Rows of damp, gritty vegetable bags are pushed from a table on to a sliding plate, which later slips out from under them. Design the rear half of its surface. Zero is the seam with the front half, on the centre line. Cross ribs 40 mm wide lie under the surface at 0, 293 and 585 mm. Side bars stand 1,459 mm apart and end at 605 mm.

The table's edge is at 692 mm and 6 mm higher than the plate, and the carriage moves up and down past it. Lower down, two bolt heads on the table's side stand out to 685 mm, about 445 and 469 mm from the centre line. Two buffers, 40 mm across and centred 735 mm either side, begin at 615 mm; the plate can overrun 10 mm toward them, tripping a limit switch after 5 mm, and only the side bars may touch. A bag weighs 50 kg and covers about 400 mm of width. We build 20 a year.

Bags rub this surface all day, so a coating would wear off; I use bare 304, laser-cut from 3.04 mm sheet. A 50 kg bag between two ribs, 253 mm clear, bends a 400 mm strip with 490 × 253 / 8 / (400 × 3.04² / 6) = 25 MPa, so the ribs are close enough.

The sheet is 1,459 mm wide and 675 mm long, which leaves 17 mm to the table's edge, but only 10 mm to the bolt heads below it and nothing at full overrun. There the tongue could catch them as the carriage passes, or run into them as the plate slips out from under a layer at their height. A shorter sheet would widen the gap that the bags cross, so I keep its length and ask two rules of the controls' designer; the machine must not run without them. The controls keep the plate 20 mm short of home except at the table's level, which leaves 30 mm to the heads. They also let the carriage travel only while the plate's limit switch is clear; that keeps 5 mm even if the plate runs on past home. The sheet's last 25 mm slope down at 15°, so a bag coming over the gap meets a ramp and no upright edge. At 597 mm the sheet narrows to a tongue 1,360 mm wide. That passes between the buffers with 35 mm to spare on each side, and the side bars reach them first. The seam edge shares the first rib with the front half and is welded there.

The model, in CadQuery:

```python
"""Rear plate sheet. The seam, zero in the brief, lies at Y = 235 here; the top face is at Z = 0."""

import math
import cadquery as cq

SIDES = LEFT, RIGHT = -1, 1
T3 = 3.04
T12 = 12.7
BEND_R = 3.5
CHANNEL_DEEP = 25
ROLLER_SEAT = CHANNEL_DEEP + 3  # from a channel's back to the plate that carries its rollers
WEB_IN = 770
PLATE_SEAM = 235
PLATE_END = 910
PLATE_RAMP = 25
PLATE_SLOPE = 15
PLATE_TONGUE_X = 680
PLATE_BAR_X = WEB_IN - ROLLER_SEAT
SIDE_BAR_END = 840
PLATE_X = PLATE_BAR_X - T12

shoulder = SIDE_BAR_END - 8
slope = math.radians(PLATE_SLOPE)
drop = PLATE_RAMP * math.tan(slope)
bend = PLATE_END - PLATE_RAMP
bend_under = bend - T3 * math.tan(slope / 2)

# The folded section, top face first, then the underside
sheet = (
    cq.Workplane("YZ")
    .polyline([
        (PLATE_END, -drop),
        (bend, 0),
        (PLATE_SEAM, 0),
        (PLATE_SEAM, -T3),
        (bend_under, -T3),
        (PLATE_END - T3 * math.sin(slope), -drop - T3 * math.cos(slope)),
    ])
    .close()
    .extrude(PLATE_X, both=True)
)
sheet = sheet.edges(cq.selectors.NearestToPointSelector((0, bend, 0))).fillet(BEND_R + T3)
sheet = sheet.edges(cq.selectors.NearestToPointSelector((0, bend_under, -T3))).fillet(BEND_R)

# The corners beside the tongue
corners = (
    cq.Workplane("XY")
    .pushPoints([(s * (PLATE_TONGUE_X + PLATE_X) / 2, (shoulder + PLATE_END) / 2) for s in SIDES])
    .rect(PLATE_X - PLATE_TONGUE_X, PLATE_END - shoulder)
    .extrude(-PLATE_RAMP)
)

result = sheet.cut(corners)
```
